We need the fixed carrier under a robot vacuum's spinning laser head. Datum: the head's axis, with z = 0 at four ears of the shell above. ST2.2 screws come down through these at (±37, ±37) and reach 5 mm below them.

- Bearing 17 × 26 × 5, inner ring 19.9 outside: z −1.1 to 3.9. The base holds the inner ring.
- Fixed coil, 12.9 across, inside that ring: underside at z 0.8, leads downward.
- Motor at (−35, 23), 24.4 across, face at z −4.6, shaft up, boss 6.2. Its two M2 screws lie 17 apart, square to the line to the axis; heads 4 across, 1.6 high.
- Belt, 2 mm cord at z −0.4, from radius 5 to radius 25.
- The head's skirt, 50.6 across, ends at z −2.1.
- Angle sensor at (19, 0), 5 × 2.6 in x and y, 6.4 high, top at z 3.8; its leads go down through the base on its +y side.

The head weighs about 50 g and turns at 300 rpm, indoors. We need 300,000 a year.

The loads are small, so places and clearances decide the shape. One ABS moulding carries bearing, coil, sensor and motor, which keeps the belt's centre distance in one tool.

The plate is 2 mm thick, from z −4.6 to −2.6, and clears the skirt by 0.5. It is a 56 mm disc with a lobe for the motor and 10 mm arms to the four screw bosses.

The bearing's spigot is 17.08, so it presses in by 0.08. It is parallel for 2.8 mm above its shoulder and then narrows as a lead-in. The shoulder is 19.4 across and so touches only the inner ring. The post is hollow, with a 13.1 seat for the coil and a 9 mm hole for its leads; about 2 mm of wall remains.

The belt passes over the edges of the motor's screw heads. They are sunk 0.8 into the plate and end at z −1.8, 0.4 below the cord. On the plain surface their tops would stand 0.4 above the cord's underside.

The model, in build123d:

```python
"""Scanner base, about the head's axis. Its z = 65.6 is the brief's z = 0, at the shell's ears."""

from math import acos, atan2, cos, degrees, hypot, radians, sin
from build123d import *

DRAFT, STEP_DRAFT = 0.6, 1.2  # low walls have none, unless they stand on each other
SIDES = (1, -1)  # left, right
SMALL_PILOT = 1.7
SMALL_BOSS = 5
SEAT_FIT = 0.08
COLLAR_SCREWS = [(s * 37, t * 37) for s in SIDES for t in SIDES]
BASE_Z = 61
SCAN_MOTOR_AT = (-35, 23)
XZ = Plane(origin=(0, 0, 0), x_dir=(1, 0, 0), z_dir=(0, -1, 0))  # sketch x, z; its levels are -y


def polar(r, angle):
    return r * cos(radians(angle)), r * sin(radians(angle))


def rect(x0, x1, y0, y1, r=0):
    with BuildSketch() as s:
        with Locations(((x0 + x1) / 2, (y0 + y1) / 2)):
            RectangleRounded(abs(x1 - x0), abs(y1 - y0), r) if r else Rectangle(abs(x1 - x0), abs(y1 - y0))
    return s.sketch


def plate(w, h, r=0, at=(0, 0)):
    return rect(at[0] - w / 2, at[0] + w / 2, at[1] - h / 2, at[1] + h / 2, r)


def discs(d, *places):
    with BuildSketch() as s:
        with Locations(*(places or [(0, 0)])):
            Circle(d / 2)
    return s.sketch


def poly(*corners, r=0):
    with BuildSketch() as s:
        Polygon(*corners, align=None)
        if r:
            fillet(s.vertices(), r)
    return s.sketch


def hull(*circles):
    """The taut outline round circles (x, y, r), listed anticlockwise."""
    pairs = list(zip(circles, circles[1:] + circles[:1]))
    normals = [degrees(atan2(b[1] - a[1], b[0] - a[0]) - acos((a[2] - b[2]) / hypot(b[0] - a[0], b[1] - a[1]))) for a, b in pairs]
    on = lambda c, angle: Vector(c[:2]) + Vector(polar(c[2], angle))
    with BuildSketch() as s:
        with BuildLine():
            for (a, b), start, end in zip(pairs, normals, normals[1:] + normals[:1]):
                Line(on(a, start), on(b, start))
                ThreePointArc(on(b, start), on(b, start + (end - start) % 360 / 2), on(b, end))
        make_face()
    return s.sketch


def slot(a, b, width):
    return hull((*a, width / 2), (*b, width / 2))


def merged(*sketches):
    with BuildSketch() as s:
        for sketch in sketches:
            add(sketch)
    return s.sketch


def prism(sketch, a, b, draft=DRAFT, on=Plane.XY):
    """The sketch carried from level a to level b, narrowing on the way."""
    way, solids = on.z_dir * (1 if b > a else -1), []
    for face in sketch.faces():
        solid = Solid.extrude(on.offset(a) * face, way * abs(b - a))
        if draft:
            walls = [f for f in solid.faces() if abs(f.normal_at().dot(way)) < 0.5]
            solid = solid.draft(walls, Plane(on.offset(a).origin, z_dir=way), draft)
        solids.append(solid)
    return solids[0] if len(solids) == 1 else Compound(solids)


def pad(sketch, a, b, draft=DRAFT, on=Plane.XY):
    add(prism(sketch, a, b, draft if abs(b - a) > 2.9 or draft > 1 else 0, on))


def pocket(sketch, a, b, draft=DRAFT, on=Plane.XY):
    add(prism(sketch, a, b, draft if abs(b - a) > 2.9 or draft > 1 else 0, on), mode=Mode.SUBTRACT)


def holes(d, places, a, b, on=Plane.XY):
    pocket(discs(d, *places), a, b, 0, on)


def tapered(d, places, a, b, on=Plane.XY):
    """Holes that narrow from level a to level b."""
    pocket(discs(d, *places), a, b, DRAFT, on)


def seat(d, a, b, lead=0.15, at=(0, 0)):
    """A bore or, with a negative lead, a spigot: parallel from its shoulder at level a, then a lead-in to level b."""
    end = a + (2.8 if b > a else -2.8)
    return turned((0, a), (d / 2, a), (d / 2, end), (d / 2 + lead, b), (0, b), at=at)


def turned(*profile, at=(0, 0)):
    """A profile (r, z) revolved about an upright axis; its seam lies at the rear."""
    return Pos(*at) * Rot(0, 0, 90) * Solid.revolve(XZ * poly(*profile).face(), 360, Axis.Z)


SCAN_MOTOR_SCREWS = [(SCAN_MOTOR_AT[0] + dx, SCAN_MOTOR_AT[1] + dy) for dx, dy in (polar(8.5, 237), polar(8.5, 57))]

top = BASE_Z + 2
with BuildPart() as p:
    pad(merged(discs(56), discs(27, SCAN_MOTOR_AT), *[slot((0, 0), ear, 10) for ear in COLLAR_SCREWS]), BASE_Z, top)
    pad(discs(SMALL_BOSS + 1, *COLLAR_SCREWS), top, 65.6, STEP_DRAFT)
    pad(discs(19.4), top, 64.5, STEP_DRAFT)
    add(seat(17 + SEAT_FIT, 64.5, 69.3, -0.2))  # for a 6803 bearing
    pocket(discs(13.6), BASE_Z, 64.5)
    pocket(discs(13.1), 69.3, 66.4, STEP_DRAFT)
    holes(9, [(0, 0)], 64.5, 66.4)
    pad(discs(SMALL_BOSS, *COLLAR_SCREWS) - discs(24.8, SCAN_MOTOR_AT), BASE_Z, BASE_Z - 0.6)
    tapered(SMALL_PILOT, COLLAR_SCREWS, 65.6, BASE_Z - 0.6)
    holes(6.4, [SCAN_MOTOR_AT], BASE_Z, top)
    holes(2.2, SCAN_MOTOR_SCREWS, BASE_Z, top)
    holes(4.4, SCAN_MOTOR_SCREWS, top - 0.8, top)
    pocket(plate(3, 2.4, 0, (19, 2.5)), BASE_Z, top)

result = p.part
```
